Chassis of a tape drive; 50,000 a year. (x,y) from centre plane and bezel back, z from the drive's base, 0.6 below the casting, mm.
- Body 146.05 wide, 205.1 long. Bay M3: y 47.7/127; sides z 10/21.8; underneath x ±69.75.
- Reel motors Ø42: (-13.3,55),(-17,156); ears radius 25, 90/210/330°, z 8.5.
- Stepper Ø15: (20,120); ears y ±10.5, z 8.5.
- Ø3 pins: rollers, radius 33 about (20,132), ±20/±43°, z 16.28; head shafts (32.5,121),(35.5,144), z 10.3; gear (54.84,48.5), z 11.4.
- Cartridge, z 12.2: (-51.3,12),(24.7,12); pinned (-51.3,93),(24.7,93).
- M2: channel z 31.75 (58.5,93),(58.5,169),(31,181.5); board z 35 (-59,126),(-57,198),(31,190),(58,85); top cover z 39.45 (-67.2,113/177),(67.2,75),(67.6,197); bottom cover z 2.2 (±64,22/187); loader z 8 (-49.3/22.7,22/77), threaded in the loader; bracket z 8 (63.84,58.5/63.5); switch z 9.9 (46.35/52.85,9.3).
- Ø2 threading posts: z 11.7, radius 44.5 about (20,132), -53° to 35°, then radius 35 about (27.78,137.45) to about 92°, then straight to the reel.
- Controller, 6 W: 20 mm pad (47,187), z 30.55.
- Cables rise at (-48.5,112.8); a sensor's lead passes the floor at (-28,93); head dips to z 7.3 at (55,132).
- Bezel: snap barbs in both side walls, y 7, z 1.7–4.8 and 36.6–39.4; its front board, with screw heads, y 2.3–5.3, z 2–14.6.
- Ø2 magnet, 3 long, under a parked threading post: top z 11.7 (54.09,103.4).
- 3 mm hex driver, from the rear to the loader's worm: x 63.84, z 17.4.

Motors, rollers, head shafts and cartridge must stand true to each other, so one piece carries them all: an A380 aluminium die casting. Its seats are cast with stock and milled in one set-up. Each stands at least 0.5 mm above the 2 mm floor, so the cutter clears the rest.

Ribs and bosses under the floor stiffen it and lengthen the grip on the pins. The pin holes are 2.98 mm, a press fit for 3 mm pins. Ring-shaped lands under the rollers touch only the bearings' inner rings.

The threading groove is 2.4 mm wide for 2 mm posts, in a raised rail. It widens to a funnel at the reel, and a 30° ramp at its other end lifts a post that hangs low.

A hollow pedestal with 2 mm walls takes the controller's heat into the floor. A cast duct, 8.2 mm wide inside at its foot, brings the cables up past the reel.

The side walls are drafted, so the M3 threads are about 3.2 mm long at the lower holes and only 2.7 mm at the upper ones.

The part in CadQuery (millimetres):

```python
"""Deck."""

import cadquery as cq
from math import cos, radians, sin, tan

WIDTH, HEIGHT, LENGTH = 146.05, 41.65, 206


def polar(centre, radius, angle):
    return centre[0] + radius * cos(radians(angle)), centre[1] + radius * sin(radians(angle))


def about(middle, size):
    return middle - size / 2, middle + size / 2


MOUNT_Y, MOUNT_Z, MOUNT_X = (47.7, 127), (10, 21.8), 69.75
MOUNT_DEPTH = 4.5
CART_H = 21.5
TAPE_W = 12.65
CART_X, CART_Y, CART_Z = -13.3, 55, 12.2  # under the middle of its reel, when loaded
TAPE_Z = CART_Z + CART_H / 2
FRONT_PADS = [(CART_X + s * 38, 12) for s in (-1, 1)]
REAR_PADS = [(CART_X + s * 38, 93) for s in (-1, 1)]
LEADER_PIN_L = 17
TABS = [(69.7, (1.7, 4.8)), (70.3, (36.6, 39.4))]
BARB_Y = 7
SKIN = 0.6
WELL_H = 1.6
SKIRT_Z, WELL_X = 27, 67.2
WELLS = [(-WELL_X, 113), (-WELL_X, 177), (WELL_X, 75)]
CORNER_SCREW = (67.6, 197)
BOTTOM_SCREWS = [(x, y) for x in (-64, 64) for y in (22, 187)]
REAR_Y = LENGTH - SKIN
FLOOR, FLOOR_T, RIB_Z, SEAT, INSIDE = 8, 2, 3, 8.5, 69.7
DECK_L, DECK_TOP, DRAFT = REAR_Y - 0.3, HEIGHT - SKIN - WELL_H, 1.5
PIN_HOLE = 2.98
THREAD_DEPTH = 5.5
DUCT, DUCT_D, DUCT_Z, LEAD_HOLE = (-48.5, 112.8), (8.2, 11.6), 29, (-28, 93)  # the cables rise past the take-up reel in a cast duct
DRAW = 20
RAMP = 9
STROKE = DRAW + RAMP
FRAME_SCREWS = [(CART_X + s * 36, y) for s in (-1, 1) for y in (22, 77)]
WORM_M = 0.5
WHEEL_TEETH = 24
WORM_D = 6
RACK_M, PINION_TEETH, PINION_SHIFT = 0.8, 12, 0.3
PINION_R = RACK_M * PINION_TEETH / 2
RACK_X = 49.8
RACK_Y = 43.5
GEAR, GEAR_Z, GEAR_FACE = (RACK_X + PINION_R + PINION_SHIFT * RACK_M, 48.5), 11.4, 4
WORM_X = GEAR[0] + (WORM_M * WHEEL_TEETH + WORM_D) / 2
WORM_Z = GEAR_Z + 1.5 * GEAR_FACE
BRACKET_SCREWS = [(WORM_X, 58.5), (WORM_X, 63.5)]
SWITCH = (49.6, RACK_Y - STROKE - 5.2)
SWITCH_Z = 9.9
SWITCH_SCREWS = [(x, SWITCH[1]) for x in about(SWITCH[0], 6.5)]
SUPPLY, TAKE_UP = (CART_X, CART_Y), (-17, 156)
STATOR_D = 42
EAR_R = 25
EAR_ANGLES = (90, 210, 330)
HUB_D = 44
PATH, PATH_R, PARK = (20, 132), 44.5, -50
BEND_AT, BEND_R, FUNNEL, FUNNEL_L = 35, 35, (99, 85), 39  # the grooves bend onto the tape's line to the hub; their inner and outer walls end as a funnel
BEND = polar(PATH, PATH_R - BEND_R, BEND_AT)
ROLLERS = [polar(PATH, 33, a) for a in (-43, -20, 20, 43)]
RIM_T = 0.9
ROLLER_L = TAPE_W + 0.1 + 2 * RIM_T
ROLLER_Z = TAPE_Z - ROLLER_L / 2
BEARING_W = 3
RING_D = 4.3
LIP_T = 0.6
BEARING_Z = ROLLER_Z + LIP_T, ROLLER_Z + ROLLER_L - BEARING_W
POST_PITCH = 10
TRACK_W = 2.4
TRACK_Z = 11.7
RAIL_Z = 13.6
LEAD_IN, LEAD_IN_AT = 30, PARK - 0.5  # the slope of the ramp at the groove's end away from the reel, and where it meets the groove's floor
CHANNEL_Z = TAPE_Z + LEADER_PIN_L / 2 + 0.3
NOSE = polar(PATH, PATH_R, PARK + POST_PITCH)
CHANNEL_SCREWS = [(58.5, 93), (58.5, 169), (31, 181.5)]
PARK_HOLE = 2.05
PARK_DEPTH = 3
HEAD_X = 57
HEAD_TRAVEL = 4.65
HEAD_HOLE, HEAD_HOLE_D = (HEAD_X - 2, PATH[1]), 10  # the head dips into this hole in the floor
GUIDE, STAY, STEPPER, STEPPER_D, STEPPER_EARS = (32.5, 121), (35.5, 144), (20, 120), 15, 21
BUSH_Z = (-8, CHANNEL_Z - TAPE_Z - HEAD_TRAVEL)
STEPPER_SCREWS = [(STEPPER[0], y) for y in about(STEPPER[1], STEPPER_EARS)]
BOARD_Z = 35
BOARD_SCREWS = [(-59, 126), (-57, 198), (31, 190), (58, 85)]
CHIP = (47, 187)
CHIP_H = 2.45
PAD_T = 2
PEDESTAL_W, PEDESTAL_Z = 22, BOARD_Z - CHIP_H - PAD_T
MOTOR_SCREWS = [polar(c, EAR_R, a) for c in (SUPPLY, TAKE_UP) for a in EAR_ANGLES]
COVER_SCREWS = WELLS + [CORNER_SCREW]
SHAFT_Z = TAPE_Z + BUSH_Z[0] - HEAD_TRAVEL
SEATS = [(MOTOR_SCREWS + STEPPER_SCREWS, 5.4, SEAT), (SWITCH_SCREWS, 4.8, SWITCH_Z), ([GUIDE, STAY], 6.6, SHAFT_Z), ([GEAR], 6.6, GEAR_Z),
         (FRONT_PADS + REAR_PADS, 6.6, CART_Z), (ROLLERS, 6.8, BEARING_Z[0]), (CHANNEL_SCREWS, 6.2, CHANNEL_Z)]
THROUGH_SCREWS = MOTOR_SCREWS + STEPPER_SCREWS + BRACKET_SCREWS + SWITCH_SCREWS
BLIND_SCREWS = [(CHANNEL_SCREWS, CHANNEL_Z), (BOARD_SCREWS, BOARD_Z), (COVER_SCREWS, DECK_TOP)]
PINS = ROLLERS + REAR_PADS + [GUIDE, STAY, GEAR]


def posts(places, d, start, end, draft=0, plane="XY"):
    """Round posts or holes, d across at start, that narrow by the draft toward end."""
    high = abs(end - start)
    base, axis = cq.Vector(0, 0, start), cq.Vector(0, 0, 1 if end > start else -1)
    if draft:
        post = cq.Solid.makeCone(d / 2, d / 2 - high * tan(radians(draft)), high, base, axis)
    else:
        post = cq.Solid.makeCylinder(d / 2, high, base, axis)
    return cq.Workplane(plane).pushPoints(places).eachpoint(lambda loc: post.moved(loc), True)


def blocks(places, width, length, radius, start, end, draft):
    """Blocks or pockets with round corners, that narrow by the draft toward end."""
    section = cq.Sketch().rect(width, length).vertices().fillet(radius)
    block = cq.Workplane(origin=(0, 0, start)).placeSketch(section).extrude(end - start, taper=draft).val()
    return cq.Workplane().pushPoints(places).eachpoint(lambda loc: block.moved(loc), True)


def prism(plane, points, span):
    """A polygon on a plane, drawn out between two offsets."""
    return cq.Workplane(plane).workplane(offset=span[0]).polyline(points).close().extrude(span[1] - span[0])


def frustum(foot, top, start, end):
    """A loft from one polygon in plan to another."""
    wires = [cq.Wire.makePolygon([cq.Vector(x, y, z) for x, y in points], close=True) for points, z in ((foot, start), (top, end))]
    return cq.Workplane(obj=cq.Solid.makeLoft(wires))


def rib_outline(inset):
    """The outer outline of the grid of ribs in plan, moved inward."""
    a, b, c, d, e, f = (y for middle in (16, 100, 199) for y in about(middle, 2 - 2 * inset))

    def side(far, near):
        return [(far, a), (far, b), (near, b), (near, c), (far, c), (far, d), (near, d), (near, e), (far, e), (far, f)]

    far = INSIDE + 1 - inset
    return side(far, 47 - inset) + side(-far, -55 + inset)[::-1]


def rib_opening(low, high, inset):
    """An opening in the grid of ribs in plan, widened on all sides."""
    left, right = -53 - inset, 45 + inset
    return [(left, low - inset), (left, high + inset), (right, high + inset), (right, low - inset)]


def inset_corner(corner, before, after, inset):
    """A corner in plan, moved inward from both of its walls."""
    a, b = ((cq.Vector(*p) - cq.Vector(*corner)).normalized() for p in (before, after))
    moved = cq.Vector(*corner) + (a + b) * (inset / a.cross(b).Length)
    return moved.x, moved.y


def track(z, start, width, inset=0):
    """The threading grooves in plan, from an angle on, with the mouth which takes the posts as they come off the hub."""
    inner, outer = (polar(BEND, BEND_R + s * width / 2, a) for s, a in zip((-1, 1), FUNNEL))
    inner_end, outer_end = (polar(p, FUNNEL_L - width, a + 90) for p, a in zip((inner, outer), FUNNEL))
    half, middle = width / 2 - inset, (start + BEND_AT) / 2
    return (
        cq.Workplane(origin=(0, 0, z))
        .moveTo(*polar(PATH, PATH_R + half, start))
        .threePointArc(polar(PATH, PATH_R + half, middle), polar(PATH, PATH_R + half, BEND_AT))
        .threePointArc(polar(BEND, BEND_R + half, (BEND_AT + FUNNEL[1]) / 2), polar(BEND, BEND_R + half, FUNNEL[1]))
        .lineTo(*inset_corner(outer_end, outer, inner_end, inset))
        .lineTo(*inset_corner(inner_end, outer_end, inner, inset))
        .lineTo(*polar(BEND, BEND_R - half, FUNNEL[0]))
        .threePointArc(polar(BEND, BEND_R - half, (BEND_AT + FUNNEL[0]) / 2), polar(BEND, BEND_R - half, BEND_AT))
        .threePointArc(polar(PATH, PATH_R - half, middle), polar(PATH, PATH_R - half, start))
        .threePointArc(polar(polar(PATH, PATH_R, start), half, start - 90), polar(PATH, PATH_R + half, start))
        .close()
    )


def tapped(body, places, d, start, end):
    """Blind threads from start to end, each with the run-out of its drill."""
    body = body.cut(posts(places, d, start, end))
    return body.cut(posts(places, d * 0.8, end, end + (1 if end > start else -1)))


under = FLOOR - FLOOR_T
lean = tan(radians(DRAFT))

deck = cq.Workplane()
for z, width, length, rise in ((FLOOR, WIDTH, DECK_L, SKIRT_Z - FLOOR), (FLOOR, WIDTH, DECK_L, SKIN - FLOOR),
                               (SKIRT_Z, WIDTH - 2 * SKIN - 0.1, DECK_L - 2, DECK_TOP - SKIRT_Z)):
    narrowing = 2 * abs(rise) * tan(radians(1))
    deck = deck.union(
        cq.Workplane(origin=(0, DECK_L / 2, z))
        .rect(width, length)
        .workplane(offset=rise)
        .rect(width - narrowing, length - narrowing)
        .loft()
    )
for z, rise in ((FLOOR, 32), (under, -under)):
    wide = INSIDE + lean * abs(rise)
    deck = deck.cut(prism("XZ", [(-INSIDE, z), (INSIDE, z), (wide, z + rise), (-wide, z + rise)], (-LENGTH, 0)))
deck = deck.cut(prism("YZ", [(0, FLOOR), (6, FLOOR), (6.2, under), (0, under)], (-INSIDE, INSIDE)))  # room for the front board
for (_, z), end in zip(TABS, (0, HEIGHT)):  # notches for the bezel's barbs
    root = z[0] if end else z[1]
    for s in (-1, 1):
        notch = [(BARB_Y - 0.2, root), (BARB_Y + 3, root), (BARB_Y + 3.2, end), (BARB_Y - 0.3, end)]
        deck = deck.cut(prism("YZ", notch, sorted((s * INSIDE, s * WIDTH))))

# ribs, and bosses under the screws and pins
rib_inset = (under - RIB_Z) * tan(radians(3))
ribs = frustum(rib_outline(0), rib_outline(rib_inset), under, RIB_Z)
for low, high in ((17, 99), (101, 198)):
    ribs = ribs.cut(frustum(rib_opening(low, high, 0), rib_opening(low, high, rib_inset), under, RIB_Z))
deck = deck.union(ribs)
deck = deck.union(posts([SUPPLY, TAKE_UP], STATOR_D + 5, under, RIB_Z, 3))
deck = deck.edges(cq.selectors.BoxSelector((-WIDTH, 16, under - 0.05), (WIDTH, DECK_L - 1, under + 0.05))).fillet(0.6)
deck = deck.union(posts(THROUGH_SCREWS + PINS, 6, under, RIB_Z, 3))
deck = deck.union(posts(BOTTOM_SCREWS, 5.4, under, SKIN + WELL_H, 3))
deck = deck.union(blocks([(s * (MOUNT_X - 0.5), y) for s in (-1, 1) for y in MOUNT_Y], 6, 6.4, 2, under, SKIN, 3))
for places, d, z in SEATS:
    deck = deck.union(posts(places, d, FLOOR, z, 2))
deck = deck.union(posts(BOARD_SCREWS, 6, FLOOR, BOARD_Z, DRAFT))

# pilasters for the top cover
deck = deck.union(blocks([(x * 1.01, y) for x, y in COVER_SCREWS], 7.8, 5.6, 2, FLOOR, DECK_TOP, 1))
# The die cores the right pilasters from below, where the hex driver passes on its way to the worm.
deck = deck.cut(blocks([(WORM_X, y) for x, y in COVER_SCREWS if x > 0], 5.2, 7.4, 0.8, 0, WORM_Z + 2.4, DRAFT))
deck = deck.union(blocks([CHIP], PEDESTAL_W, PEDESTAL_W, 2, FLOOR, PEDESTAL_Z, DRAFT))
core_w = PEDESTAL_W - 2 * FLOOR_T
deck = deck.cut(blocks([CHIP], core_w, core_w, 2, RIB_Z, PEDESTAL_Z - FLOOR_T, DRAFT))

# rail of the lower threading groove; its funnel begins with a ramp
rail_foot = track(FLOOR, PARK + 1.5, TRACK_W + 2.7).val()
rail_top = track(RAIL_Z, PARK + 1.5, TRACK_W + 2.7, lean * (RAIL_Z - FLOOR)).val()
rail = cq.Workplane(obj=cq.Solid.makeLoft([rail_foot, rail_top], True))
rail = rail.cut(track(TRACK_Z, PARK - 3, TRACK_W).extrude(RAIL_Z - TRACK_Z))
rail = rail.cut(posts([TAKE_UP], HUB_D + 0.4, TRACK_Z - 0.8, FLOOR, DRAFT))
rail = rail.cut(posts([TAKE_UP], HUB_D + 8.4, TRACK_Z + 3.2, TRACK_Z - 0.8, 45))
# At the groove's end away from the reel a ramp lifts a post that hangs low
ramp = cq.Plane(cq.Location((*PATH, TRACK_Z), (0, 0, 1), LEAD_IN_AT) * cq.Location((PATH_R, 0, 0), (1, 0, 0), 90 + LEAD_IN))
half, high = TRACK_W / 2 - 0.1, 3
rail = rail.cut(prism(ramp, [(-half, 0), (half, 0), (half + lean * high, high), (-half - lean * high, high)], (-4, 2)))
deck = deck.union(rail)

deck = deck.cut(posts([SUPPLY, TAKE_UP], STATOR_D + 0.1, 0, SEAT + 1))
deck = deck.cut(posts([STEPPER], STEPPER_D + 1, 0, SEAT + 1, 2))
deck = deck.cut(posts([HEAD_HOLE], HEAD_HOLE_D, under, FLOOR, 3))
deck = deck.cut(posts([LEAD_HOLE], 5, under, FLOOR, 3))
deck = deck.union(posts([DUCT], DUCT_D[1], FLOOR, DUCT_Z, DRAFT))
deck = deck.cut(posts([DUCT], DUCT_D[0], under, DUCT_Z, DRAFT))

# only the bearings' inner rings bear on the bosses
deck = deck.cut(
    cq.Workplane(origin=(0, 0, BEARING_Z[0])).pushPoints(ROLLERS).circle(4).circle(RING_D / 2).extrude(-LIP_T - 0.5)
)
deck = deck.cut(posts(PINS, PIN_HOLE, 0, BEARING_Z[0]))
deck = deck.cut(posts([NOSE], PARK_HOLE, TRACK_Z, TRACK_Z - PARK_DEPTH))  # for the magnet that holds the parked grabber by its post
deck = deck.cut(posts(THROUGH_SCREWS + BOTTOM_SCREWS, 2, 0, SWITCH_Z))
deck = deck.cut(posts(FRAME_SCREWS, 2.4, 0, FLOOR))
for places, z in BLIND_SCREWS:
    deck = tapped(deck, places, 2, z, z - THREAD_DEPTH)
deck = tapped(deck, [(s * MOUNT_X, y) for s in (-1, 1) for y in MOUNT_Y], 3, SKIN, SKIN + MOUNT_DEPTH)
for s in (-1, 1):
    deck = deck.cut(posts([(y, z) for y in MOUNT_Y for z in MOUNT_Z], 3, s * WIDTH / 2, s * (INSIDE - 0.1), plane="YZ"))

result = deck
```
